- Service door of an outdoor antenna controller: removed to change circuit boards, rainproof when shut. 100 a year.
- Datum: centre of the outer face.
- It lies in a seat 202 × 120 mm with 20 mm corners, 2.5 mm deep. The opening behind is 178 × 96 mm.
- M3 threads in the seat: x = 0, ±41, ±82 at y = ±55, and y = 0, ±41 at x = ±95.5. They lie outside a foam gasket that should be squeezed from 1.5 to 1 mm. Its bed runs round the opening, 4 mm wide and 1 mm deeper than the seat.
- Two M5 light pipes at (−53, −37) and (−35, −37).
- An optional serial socket, M16 × 1, at (80, 20).
- A swinging plate passes within 3 mm of the outer face.

The passing plate leaves too little room for a raised door or cap screw heads, so the panel is a flat sheet that fills its seat flush. It is 5052, 2.5 mm thick, cut by laser; countersinks and threads follow in a jig.

- It measures 201.4 × 119.4 mm, which leaves 0.3 mm all round for lifting it out.
- Sixteen countersunk M3 screws sit at most 41 mm apart along the sides, so the thin sheet doesn't bow between them and let the gasket go slack. The countersinks are 1.7 mm deep and leave 0.8 mm of straight hole.
- The panel seats on metal, so the gasket always ends at the same thickness.
- The light pipes and the socket screw straight into the sheet: three turns at M5 × 0.8 and two and a half at M16 × 1. That is enough for parts that carry no load, and each seals under its own head.

CAD program (FreeCAD, mm):

```python
"""Panel. The origin is the centre of the inner face; the outer face is at z = 2.5."""

import FreeCAD as App
import Part
from FreeCAD import Vector

CLEAR = {3: 3.4, 4: 4.5, 5: 5.5, 6: 6.6, 8: 9, 10: 11}
SINK_RATIO = 2.24  # ISO 10642 head over thread
COVER_GAP = 0.3
PANEL_W = 202
PANEL_H = 120
PANEL_R = 20
PANEL_T = 2.5
PANEL_SCREWS = [(41 * k, s * 55) for k in range(-2, 3) for s in (1, -1)] + [(s * 95.5, 41 * k) for k in range(-1, 2) for s in (1, -1)]
PANEL_TAP_M = 3  # blind, and outside the gasket
LAMPS, LAMP_D, WINDOW_AT, WINDOW_PORT_M = [(-53, -37), (-35, -37)], 5, (80, 20), 16  # a plug closes the port for an optional serial socket


def countersunk_hole(m, depth):
    head, clear = SINK_RATIO * m / 2, CLEAR[m] / 2
    points = [(0, 0, 0), (head, 0, 0), (clear, 0, clear - head), (clear, 0, -depth), (0, 0, -depth), (0, 0, 0)]
    profile = Part.Face(Part.makePolygon([Vector(*p) for p in points]))
    return profile.revolve(Vector(0, 0, 0), Vector(0, 0, 1), 360)


def rounded_box(width, height, radius, thickness):
    box = Part.makeBox(width, height, thickness, Vector(-width / 2, -height / 2, 0))
    corners = [e for e in box.Edges if e.BoundBox.ZLength > thickness / 2]
    return box.makeFillet(radius, corners)


def through_hole(x, y, diameter):
    return Part.makeCylinder(diameter / 2, PANEL_T + 2, Vector(x, y, -1))


panel = rounded_box(PANEL_W - 2 * COVER_GAP, PANEL_H - 2 * COVER_GAP, PANEL_R - COVER_GAP, PANEL_T)

screw_hole = countersunk_hole(PANEL_TAP_M, PANEL_T)
holes = [screw_hole.translated(Vector(x, y, PANEL_T)) for x, y in PANEL_SCREWS]
holes += [through_hole(x, y, LAMP_D) for x, y in LAMPS]
holes.append(through_hole(*WINDOW_AT, WINDOW_PORT_M))

result = panel.cut(holes)
Part.show(result)
```
